- Covers a mower's spinning blade disc from above, so that clippings and stones do not reach the lift's bellows.
- Heights are upward from the blades' underside, radii from the spindle's axis.
- It mounts under a flat ring face at 24 mm, radius 28 to 45. Three blind screw holes for 3.5 mm screws lie at radius 33, 120° apart.
- Six other screw heads, Ø6.7 and 2.9 mm high, hang from that face at radius 33, at 30°, 90° and so on from the first hole. They must stay tight when this part is removed.
- Disc: radius 88, edge up to 8 mm; its centre is 12 mm high. The hub on it has radius 22 up to 17 mm.
- Blades sweep radius 101.5 at 0 to 0.6 mm, 2,800 rpm.
- Fixed walls begin at radius 110.
- 50,000 a year.

Stones strike this part and wet clippings try to stick to it. Polypropylene is tough, takes up no water and releases grass well; moulding gives the round dish in one shot.

The plate is about 2.7 mm thick and falls gently outward, then turns down into a lip. The lip's inner radius is 104.4 mm, 2.9 mm outside the blade tips, and it ends at 3 mm, so it stays 2.4 mm above the blades. Its outer radius of 107 mm leaves 3 mm to the fixed walls.

At the centre a collar reaches down to 14.5 mm, beside the hub's flange. That overlap of 2.5 mm hinders grass from winding onto the spindle.

Three 4 mm holes take the screws. Six 7.4 mm holes clear the other heads, so the shield comes off for cleaning and leaves those screws tight.

CAD program (build123d, mm):

```python
"""Shield."""

import math
from build123d import *

CLEAR = {2.9: 3.3, 3.5: 4, 4.2: 4.7}
SHIELD_R = 107
SHIELD_T = 2.7
SHIELD_BOLT_R = 33
RING_Z = 24
RING_BOLTS = 6
SUB = Mode.SUBTRACT


def tan(degrees):
    return math.tan(math.radians(degrees))


def polar(r, degrees):
    return r * math.cos(math.radians(degrees)), r * math.sin(math.radians(degrees))


def turned(*points):
    """A solid of revolution about Z through (r, z) corners; a third number rounds that corner."""
    with BuildPart() as body:
        with BuildSketch(Plane.XZ) as half:
            Polygon(*[p[:2] for p in points], align=None)
            for r, z, radius in (p for p in points if len(p) == 3):
                fillet(half.vertices().sort_by_distance((r, z, 0))[0], radius)
        revolve(axis=Axis.Z)
    return body.part


def cone(d, z0, z1, draft=0.0):
    """A round of diameter d at z0, which widens toward z1 by the draft."""
    return turned((0, z0), (d / 2, z0), (d / 2 + abs(z1 - z0) * tan(draft), z1), (0, z1))


def holes(spots, d, z0, z1, draft=0.0):
    with Locations(*spots):
        add(cone(d, z0, z1, draft), mode=SUB)


def around(r, count, start=0):
    return [polar(r, start + k * 360 / count) for k in range(count)]


RING_SCREWS, SHIELD_SCREWS = around(SHIELD_BOLT_R, RING_BOLTS, 30), around(SHIELD_BOLT_R, 3)

under = RING_Z - SHIELD_T
with BuildPart() as shield:
    add(turned((24.6, 14.5), (26.4, 14.5), (26.7, under), (47, under), (99, 17.5, 5), (SHIELD_R - 2.6, 3), (SHIELD_R, 3), (101, 20, 7), (47.3, RING_Z), (24.3, RING_Z)))
    holes(SHIELD_SCREWS, CLEAR[3.5], under - 1, RING_Z + 1, 0.5)
    holes(RING_SCREWS, 7.4, under - 1, RING_Z + 1, 0.5)

result = shield.part
```
